Please draw the removable back of an electrical cabinet that cools itself by natural draught. Heights are from the floor, x from the centre line.

It closes a frame whose flat rear face reaches x = ±607, between a sill at 151 and the lower edge of a cap at 2,189. The two rear posts have M5 threads at x = ±582, at heights of 201.5 and every 380 mm up to 2,101.5. The posts are welded, so allow for some scatter.

The cabinet sheds 2,800 W. This panel should give at least 0.12 m² of open inlet below 550 mm and 0.085 m² of outlet above 1,850 mm. A 12 mm finger must not get through. Live bars are more than 150 mm behind it. The cabinet's earth strap for this panel ends at its inner face, at x = 505 (to the right, seen from the cabinet's front) and a height of 2,130, and fits an M6 stud.

It comes off only at installation. Dry room, 300 a year.

Nothing loads this panel but its own weight, so it is a flat 1.9 mm DC01 sheet, laser cut and powder coated. It needs no folds, because the frame behind it is flat.

At 1,214 x 2,036 mm it covers the full width of the frame and leaves 1 mm to the sill and to the cap. The twelve holes are 6.6 mm for M5 screws, which takes up the scatter of the posts.

Both vent fields use one slot, 150 x 10 mm, narrow enough to stop a finger. Steel webs 12 mm wide between the ends and 10 mm between the rows keep the sheet in one piece. Six columns of 16 slots, centred at 340 mm, give 0.144 m² of inlet. Six columns of 11, centred at 2,000 mm, give 0.099 m² of outlet. The fields are 960 mm wide and end well short of the posts.

The powder coat can insulate the sheet from the frame, so without an earth point of its own a loose 480 V conductor could make it live. The earth strap therefore gets an M6 x 12 flanged weld stud on the inner face, at x = 505 and a height of 2,130 mm. It is welded on before coating, and the stud and its contact face are masked to keep them free of powder.

The model, in FreeCAD:

```python
"""Rear panel.

The origin is on the inner face, on the centre line, 1170 mm above the floor; y is up, and z looks into the cabinet.
"""

import FreeCAD as App
import Part
from FreeCAD import Vector

SKIN = 1.9
CLEAR = {4: 4.5, 5: 5.5, 6: 6.6, 8: 9, 10: 11, 12: 13.5}  # clearance holes
SIDES = (-1, 1)
TUBE = 50
FRAME_X = 607
POST_X = FRAME_X - TUBE / 2
PANEL_H, PANEL_Z = 2036, 1170
SEAM_Z = 1151.5
REAR_ZS = [SEAM_Z + 380 * (k - 2.5) for k in range(6)]
VENT = ((150, 10), (162, 20))
REAR_VENTS = [((0, 340 - PANEL_Z), (6, 16)), ((0, 2000 - PANEL_Z), (6, 11))]  # inlet and outlet
STUD_D, STUD_L, STUD_AT = 6, 12, (505, 2130 - PANEL_Z)  # for the earth strap; masked from the powder


def flat(width, height, t, radius=3):
    """A plate with its face on z = 0."""
    plate = Part.makeBox(width, height, t, Vector(-width / 2, -height / 2, -t))
    corners = [e for e in plate.Edges if e.BoundBox.ZLength > t / 2]
    return plate.makeFillet(radius, corners)


def vents(body, fields, slot, pitch):
    width, height = slot
    for (x, y), (columns, rows) in fields:
        left = x - pitch[0] * (columns - 1) / 2 - width / 2
        bottom = y - pitch[1] * (rows - 1) / 2 - height / 2
        slots = [
            Part.makeBox(width, height, SKIN, Vector(left + i * pitch[0], bottom + j * pitch[1], -SKIN))
            for i in range(columns)
            for j in range(rows)
        ]
        body = body.cut(slots)
    return body


def earth_stud(d, length):
    """A flanged weld stud that stands on z = 0."""
    flange = Part.makeCylinder(d, 1)
    return flange.fuse(Part.makeCylinder(d / 2, length)).removeSplitter()


panel = flat(2 * FRAME_X, PANEL_H, SKIN)
holes = [
    Part.makeCylinder(CLEAR[6] / 2, SKIN, Vector(s * POST_X, z - PANEL_Z, -SKIN))
    for s in SIDES
    for z in REAR_ZS
]
panel = panel.cut(holes)
panel = vents(panel, REAR_VENTS, *VENT)
panel = panel.fuse(earth_stud(STUD_D, STUD_L).translated(Vector(*STUD_AT, 0))).removeSplitter()

result = panel
Part.show(result)
```
